- A mobile robot's laser scanner looks out through a slot round one end of the body. This part closes the slot from below and carries the scanner. Datum: the body's centre in plan, x toward that end.
- Body walls, inside: x = 398 and y = ±286, with corners of radius 28. The slot starts at x = 93 on both sides.
- Its top face is level with the slot's lower edge.
- Two posts, 40 mm square, stand at (210, ±210) and run on upward. They are already welded in when this part is fitted from the end.
- Four pillars, tapped M5 and cut to suit, stand under (130, ±255) and (282, ±255).
- The scanner is 76 mm across, at (340, 200), and rises through the part. Its bracket hangs below on M4 screws at (340, 141) and (340, 259), driven from underneath.
- Scanner and bracket weigh under 0.5 kg.
- 100 a year.

The load is only a few newtons, so 2 mm steel sheet is enough, and laser cutting gives the whole shape with no bends.

The outline follows the body walls with a gap of 0.5 mm, corners included, and ends at x = 93, where the slot does.

The posts are there first, so two slots 44 mm wide run in from the inner edge to x = 232. The shelf slides in from the end and passes both posts with 2 mm a side.

A 78 mm hole clears the scanner by 1 mm all round. The bracket's screws come from below, and 2 mm of sheet is thin for an M4 thread. Two 6 mm holes therefore take the pilots of weld nuts. Four 5.5 mm holes match the pillars.

The part in build123d (millimetres):

```python
"""Scanner shelf. Closes the scanner's slot from below, at one end of the base."""

from types import SimpleNamespace as Sizes
from build123d import *

BODY_LENGTH = 800
BODY_WIDTH = 576
CORNER = 30
MID_WALL = 186
POST = 40
POST_X = 210
RAIL_Y = 210
SHELF, SHELF_POSTS = 2, [(x, sy * y) for x, y in ((130, 255), (282, 255)) for sy in (-1, 1)]
SCANNER_AT = (340, 200)
SCANNER_D = 76
CLEARANCE = {2.5: 2.9, 3: 3.4, 4: 4.5, 5: 5.5, 6: 6.6, 8: 9, 10: 11}
WELD_NUTS = {3: Sizes(across=7.5, high=3, hole=4.5, pilot=0.55), 4: Sizes(across=9, high=3.5, hole=6, pilot=0.65), 8: Sizes(across=14, high=6.5, hole=10.5, pilot=0.9)}  # DIN 929
ON = (Align.CENTER, Align.CENTER, Align.MIN)


def rod(d, z0, z1, mode=Mode.ADD):
    with Locations((0, 0, z0)):
        Cylinder(d / 2, z1 - z0, align=ON, mode=mode)


def drilled(d, depth, above=0):
    rod(d, -depth, above, Mode.SUBTRACT)


SCANNER_FEET = [(SCANNER_AT[0], SCANNER_AT[1] + side * 59) for side in (-1, 1)]

inner = MID_WALL / 2
with BuildPart() as shelf:
    with BuildSketch():
        RectangleRounded(BODY_LENGTH - 5, BODY_WIDTH - 5, CORNER - 2.5)
        with Locations((inner - BODY_LENGTH / 2, 0)):
            Rectangle(BODY_LENGTH, BODY_LENGTH, mode=Mode.SUBTRACT)
        with Locations(*[(POST_X + POST / 2 + 2 - 100, side * RAIL_Y) for side in (-1, 1)]):
            RectangleRounded(200, POST + 4, 4, mode=Mode.SUBTRACT)
        with Locations(SCANNER_AT):
            Circle(SCANNER_D / 2 + 1, mode=Mode.SUBTRACT)
    extrude(amount=SHELF)
    with Locations(*[(*p, SHELF) for p in SHELF_POSTS]):
        drilled(CLEARANCE[5], SHELF)
    with Locations(*[(*p, SHELF) for p in SCANNER_FEET]):
        drilled(WELD_NUTS[4].hole, SHELF)

result = shelf.part
```
